A small cart's driven axle and its gear motor need one housing that holds them at the right distance. Measure from the axle, at the cart's centre line: x along, y across, z up.

The 6 mm axle runs in a flanged bush, 10 mm outside, whose flange bears at y = −54. The motor is 20 mm across, with its front at y = 19 and its axis at x = −9.8, z = 20.3. It has a 7 mm boss and two M2.5 holes 15 mm apart along x. Gears run from y = 25 to 32 under a separate lid that carries the other bush; a cap closes the motor's rear at y = −25. The chassis floor lies at z = −18.5, with screw holes at (10, 11) and (0, −40). In its side wall, from y = −54 to −51.5, a round-bottomed slot 15.5 mm wide, open at the top, lets the axle's housing through. Room ends at x = −26 (at −23.5 below z = −6.5) and z = 50. The bush takes 30 N and the motor gives 0.10 N m. Dusty room air; one a year.

Shaft distance matters most, so one piece holds both the motor and the axle's bush. With one to make, it is printed in PA12, and the seats of bush and motor are then cut to size in one jig.

The motor slides in from the rear against a front plate 3 mm thick, with a 7.2 mm seat for its boss. Its bore is 20.5 mm, with about 3 mm of wall outside it. The gears stay open on the other face until the lid goes on. A register 1.5 mm high centres that lid, and so the second bush. The gears lie nearer the second bush, so a register 0.25 mm small all round, the play left for printing elsewhere, would alone let the shaft distance there shift by 0.2 mm. It is therefore drawn 0.3 mm larger all round than the lid's inside, since case and lid may each print 0.15 mm out on a side, then eased evenly by hand until the lid just goes on without shake.

The outside is an arch just behind the gears that falls to the slimmer motor. A 15 mm tube carries the axle out to its bush, whose 9.95 mm seat gives a press fit. A foot under the tube and a sole behind the front plate take the floor screws. Three slots over the motor let heat out.

The part in FreeCAD (millimetres):

```python
"""Gear case. Origin on the driven axle. The motor goes in from -y, and the gears lie open on the +y face until the lid covers them."""

import math
import FreeCAD as App
import Part
from FreeCAD import Vector

AXLE_Z = 31
CHASSIS_W = 108
WALL = 2.5
FLOOR_Z = 10
FLOOR_TOP = FLOOR_Z + WALL
SCREW_L = 9.5
SCREW_PILOT = 2.3
BUSH_OD = 10
BUSH_SEAT = BUSH_OD - 0.05  # tighter in nylon than in metal; the wheel's hub shuts the flange in
TUBE_D, TUBE_BORE, SEAT_DEPTH = 15, 8, 10
MOTOR_D = 20
MOTOR_PITCH = 15
MOTOR_BOSS = 7
MOTOR_CLEAR = 2.9
MOTOR_SEAT = MOTOR_BOSS + 0.2
MODULE = 1
PINION_TEETH = 17
WHEEL_TEETH = 28
CENTRES = MODULE * (WHEEL_TEETH + PINION_TEETH) / 2
MOTOR_LEAN = 90 + 2 * 360 / WHEEL_TEETH  # the motor lies over the axle, two teeth toward the end
MOTOR_Y = 19
CASE_WALL = 1.5
LID_PILOT = 1.5
LID_WALL = 2.5
LID_EASING = 0.3  # the register is so much larger all round than the lid's inside, and is eased by hand until the lid just goes on
CASE_RIM_Y = MOTOR_Y + CASE_WALL
CASE_BACK_Y = -25
CASE_R, EAR_R, SOLE_L = AXLE_Z - FLOOR_TOP, 4.5, 15
ARCH_AT, ARCH_R, NOSE_R, BELLY_R = (-9, 29), 16, 13.5, (18, 14.5)  # the last round the axle, at the rim and at the back
SHOULDER = [0, 0.02, 0.13, 0.36, 0.63, 0.85, 0.96, 1, 1, 1]  # how far it has fallen, at even steps from the rim to the back
AXLE_ROOM_D, AXLE_ROOM_Y = 19, -10
VENT_Y, VENT_PITCH, VENT_W, VENT_L = -15, 4, 2, 12  # three slots over the motor's can
FOOT_W, FOOT_L, FOOT_Y, FOOT_PILOT_L = 10, 8, (40, 46), 11.5
PRINT_PLAY = 0.25


def step(start, length, angle):
    return start[0] + length * math.cos(math.radians(angle)), start[1] + length * math.sin(math.radians(angle))


MOTOR_AT = step((0, 0), CENTRES, MOTOR_LEAN)
MOTOR_SCREWS = [step(MOTOR_AT, MOTOR_PITCH / 2, angle) for angle in (0, 180)]
LID_OUTLINE = [((0, 0), CASE_R), (MOTOR_AT, NOSE_R)]
LID_SCREWS = [(-17.5, EAR_R - CASE_R), (17.5, EAR_R - CASE_R), step(MOTOR_AT, 17.5, 90)]
CAP_SCREWS = [step((0, 0), 13, MOTOR_LEAN + way * 51) for way in (1, -1)]
CASE_FEET = [(10, 11), (0, -FOOT_Y[0]), (0, FOOT_Y[1])]  # x from the axle, y; the last is the lid's own foot
LEAD_IN = 0.5
UP = Vector(0, 0, 1)
TO_RIM = Vector(0, 1, 0)
TO_BACK = Vector(0, -1, 0)


def across(y, point):
    """The point (x, z) on the plane at y."""
    return Vector(point[0], y, point[1])


def wrap(y, circles, inset=0):
    """The taut outline round circles (centre, radius), listed anticlockwise, on the plane at y."""
    pairs = list(zip(circles, circles[1:] + circles[:1]))
    ways = [math.degrees(math.atan2(b[1] - a[1], b[0] - a[0]) - math.acos((ra - rb) / math.dist(a, b))) for (a, ra), (b, rb) in pairs]
    edges = []
    for k, ((a, ra), (b, rb)) in enumerate(pairs):
        start, sweep = ways[k - 1], (ways[k] - ways[k - 1]) % 360
        arc = [across(y, step(a, ra - inset, start + share * sweep)) for share in (0, 0.5, 1)]
        edges.append(Part.Arc(*arc).toShape())
        edges.append(Part.LineSegment(arc[2], across(y, step(b, rb - inset, ways[k]))).toShape())
    return Part.Wire(edges)


def axle_tube(start, way):
    """The tube that leads the axle from y = start out to its bush, with its foot."""
    length, foot = CHASSIS_W / 2 - way * start, way * FOOT_Y[way > 0]
    tube = Part.makeCylinder(TUBE_D / 2, length, Vector(0, start, 0), Vector(0, way, 0))
    block = Part.makeBox(FOOT_W, FOOT_L, CASE_R, Vector(-FOOT_W / 2, foot - FOOT_L / 2, -CASE_R))
    pilot = Part.makeCylinder(SCREW_PILOT / 2, FOOT_PILOT_L, Vector(0, foot, -CASE_R), UP)
    return tube.fuse(block).cut(pilot)


def case_section(y, fallen):
    """The housing's outline where its shoulder has fallen by that share."""
    x, z, crown, belly = (a + (b - a) * fallen for a, b in zip((*ARCH_AT, ARCH_R, BELLY_R[0]), (*MOTOR_AT, NOSE_R, BELLY_R[1])))
    return wrap(y, [((0, 0), belly), ((x, z), crown)])


def countersunk(start, radius, sink_radius, depth):
    """A hole from start toward the rim, with a 90 degree countersink."""
    return [
        Part.makeCylinder(radius, depth, start, TO_RIM),
        Part.makeCone(sink_radius, radius, sink_radius - radius, start, TO_RIM),
    ]


stride = (CASE_RIM_Y - CASE_BACK_Y) / (len(SHOULDER) - 1)
sections = [case_section(CASE_RIM_Y - k * stride, fallen) for k, fallen in enumerate(SHOULDER)]
housing = Part.makeLoft(sections, True, False, False, 8)
sole = Part.Face(wrap(CASE_RIM_Y, [(ear, EAR_R) for ear in LID_SCREWS[:2]])).extrude(TO_BACK * SOLE_L)

register_y = CASE_RIM_Y + LID_PILOT
register = Part.Face(wrap(register_y, LID_OUTLINE, LID_WALL - LID_EASING)).extrude(TO_BACK * LID_PILOT)
register = register.makeChamfer(LEAD_IN, [e for e in register.Edges if e.CenterOfMass.y > register_y - 0.01])

case = housing.fuse(sole).fuse(register).fuse(axle_tube(CASE_BACK_Y, -1)).removeSplitter()

cuts = countersunk(Vector(0, -CHASSIS_W / 2, 0), BUSH_SEAT / 2, BUSH_OD / 2 + LEAD_IN, SEAT_DEPTH)
cuts.append(Part.makeCylinder(TUBE_BORE / 2, CHASSIS_W, Vector(0, -CHASSIS_W / 2, 0), TO_RIM))
cuts += countersunk(across(CASE_BACK_Y, MOTOR_AT), MOTOR_D / 2 + PRINT_PLAY, MOTOR_D / 2 + PRINT_PLAY + LEAD_IN, MOTOR_Y - CASE_BACK_Y)
for screw in CAP_SCREWS:
    cuts.append(Part.makeCylinder(SCREW_PILOT / 2, SCREW_L, across(CASE_BACK_Y, screw), TO_RIM))
cuts.append(Part.makeCylinder(AXLE_ROOM_D / 2, CHASSIS_W, Vector(0, AXLE_ROOM_Y, 0), TO_RIM))
for k in (-1, 0, 1):
    corner = Vector(MOTOR_AT[0] + k * VENT_PITCH - VENT_W / 2, VENT_Y - VENT_L / 2, MOTOR_AT[1])
    cuts.append(Part.makeBox(VENT_W, VENT_L, 2 * NOSE_R, corner))
cuts.append(Part.makeCylinder(MOTOR_SEAT / 2, CASE_WALL + LID_PILOT, across(MOTOR_Y, MOTOR_AT), TO_RIM))
for screw in MOTOR_SCREWS:
    cuts.append(Part.makeCylinder(MOTOR_CLEAR / 2, CASE_WALL + LID_PILOT, across(MOTOR_Y, screw), TO_RIM))
for screw in LID_SCREWS:
    cuts.append(Part.makeCylinder(SCREW_PILOT / 2, FOOT_PILOT_L, across(CASE_RIM_Y, screw), TO_BACK))
cuts.append(Part.makeCylinder(SCREW_PILOT / 2, FOOT_PILOT_L, Vector(*CASE_FEET[0], -CASE_R), UP))

for tool in cuts:
    case = case.cut(tool)

result = case.removeSplitter()
Part.show(result)
```
